- Closes the outside of an exoskeleton's knee joint and keeps an idler's bearing on its pin.
- Datum: knee axis; x forward, y up, z outward from the joint's middle.
- It lies at z = 9 on a guard and a block, which stand only at the front and top; the rear is open, for the lower leg's arm to swing through 145°. The joint's outline has a 52 mm radius at the lower front (x over 11) and 45 mm elsewhere; above the axis it also fills x = -11 to 52, up to y = 70.
- Tapped M3 holes in a back plate, z = -12 to -9, at (-4, 48), (46, 30), (41.1, -21.8), (26.7, -38.1), (12, 64) and (46, 60).
- A pulley turns behind it, with its face at z = 8.1. Screw heads between radii 24 and 34 rise to 9.75.
- The knee shaft, 10 mm, ends at z = 15.
- Idler pin, 8 mm, at (23, 49), ends at 12.5. Its bearing ends at z = 6; the inner ring is 11.5 mm across.
- Two wire ropes are oiled with the cover on. One runs in the idler's groove at z = 3, 12 mm from the pin's axis, then to the pulley through (15, 37.7), where neither wheel's rim covers it; the other runs along x = 39 at z = -3.
- Knocks from furniture. Five a year.

Both shafts end above the seating face, so the cover is 8 mm thick. The knee shaft passes into a 10.2 mm hole and stays 2 mm below the outer face.

At the idler, a boss 11.4 mm across reaches in to z = 6.2. It stands 0.2 mm off the bearing and can touch only the inner ring. Its 8.2 mm blind hole steadies the pin and leaves 4 mm of cover over it.

A ring-shaped recess from radius 23 to 35, 2 mm deep, clears the moving screw heads by 1.25 mm.

Six M3 x 25 screws sit in 4 mm counterbores and reach right through the back plate's thread. A 4 mm chamfer takes the outer edge off, so it catches less on furniture. The 2 mm oil hole at (35, 40) misses both ropes: its middle is 3 mm from the idler's rope, which lies under the idler's rim there, and 4 mm from the other. It must move to (39, 40), over the one rope, and a second 2 mm hole must be added at (15, 37.7), over the other.

It is printed in ABS on its outer face, with the recess open and the boss standing up. Only the counterbores need support.

CAD program (CadQuery, mm):

```python
"""Knee cover. Its seating face lies on z = 0, which is 9 mm out from the joint's middle."""

import math

import cadquery as cq

CLEAR = {2: 2.4, 3: 3.4, 4: 4.5, 5: 5.5}  # clearance holes, ISO 273
SINK = {2: 4.2, 3: 6, 4: 8}  # counterbores
PLAY = 0.2  # of a printed hole on what it takes
LEAD_IN = 0.5
DISC_R = 45
LOBE_R = 52
KNEE_TOP = 70
ARM_W = 22
GUARD_T = 18
COVER_T = 8
COVER_EDGE = 4
COVER_SINK = 4
OIL_HOLE, OIL_HOLE_Y = 2, 40  # in the cover, between the two ropes
ROPE_R = 39
GROOVE_Z = 3  # middle of the idler's bearing, from the joint's middle
PULLEY_SCREW_R = 27
FLEXION_X = 35
BEARING_BORE = 10
ANCHOR_BEND = 8
IDLER_R = 12
IDLER_Y = 49
IDLER_BORE = 8
IDLER_W = 6
IDLER_SHOULDER = 11
IDLER_PIN_END = 12.5  # the pin ends in the cover
WALL_R = 46.5  # screws in the middle of the guard's wall


def polar(radius, angle):
    return radius * math.cos(math.radians(angle)), radius * math.sin(math.radians(angle))


HALF_GUARD = GUARD_T / 2
HALF_ARM = ARM_W / 2
IDLER_AT = (FLEXION_X - IDLER_R, IDLER_Y)
IDLER_Z = GROOVE_Z - IDLER_W / 2
GUARD_SCREWS = [(-4, 48), (46, 30), *(polar(WALL_R, a) for a in (-28, -55))]
BLOCK_SCREWS = [(12, 64), (46, 60)]
COVER_SCREWS = GUARD_SCREWS + BLOCK_SCREWS


def knee_outline():
    lobe_y = math.sqrt(LOBE_R**2 - HALF_ARM**2)
    disc_y = math.sqrt(DISC_R**2 - HALF_ARM**2)
    return (
        cq.Workplane("XY")
        .moveTo(-HALF_ARM, KNEE_TOP)
        .lineTo(LOBE_R, KNEE_TOP)
        .lineTo(LOBE_R, 0)
        .threePointArc(polar(LOBE_R, -40), (HALF_ARM, -lobe_y))
        .lineTo(HALF_ARM, -disc_y)
        .threePointArc((-DISC_R, 0), (-HALF_ARM, disc_y))
        .close()
    )


boss = HALF_GUARD - IDLER_Z - IDLER_W - PLAY
cover = (
    knee_outline()
    .extrude(COVER_T)
    .faces(">Z")
    .edges()
    .chamfer(COVER_EDGE)
    .faces(">Z")
    .workplane(origin=(0, 0, COVER_T))
    .hole(BEARING_BORE + PLAY)
    .cut(cq.Workplane(obj=cq.Solid.makeCone(BEARING_BORE / 2 + 1, BEARING_BORE / 2, 1)))
)

# room for the pulley's screw heads
cover = cover.cut(
    cq.Workplane("XY").circle(ROPE_R - ANCHOR_BEND + 4).circle(PULLEY_SCREW_R - 4).extrude(2)
)

# steadies the idler's pin, and keeps the bearing on it
idler = cq.Workplane("XY", origin=(*IDLER_AT, -boss))
cover = cover.union(idler.circle(IDLER_SHOULDER / 2 + PLAY).extrude(boss))
cover = cover.cut(
    idler.circle((IDLER_BORE + PLAY) / 2).extrude(boss + IDLER_PIN_END - HALF_GUARD + LEAD_IN)
)

cover = (
    cover.faces(">Z")
    .workplane(origin=(0, 0, COVER_T))
    .pushPoints(COVER_SCREWS)
    .cboreHole(CLEAR[3], SINK[3], COVER_SINK)
    .faces(">Z")
    .workplane(origin=(0, 0, COVER_T))
    .pushPoints([(FLEXION_X, OIL_HOLE_Y)])
    .hole(OIL_HOLE)
)

result = cover
```
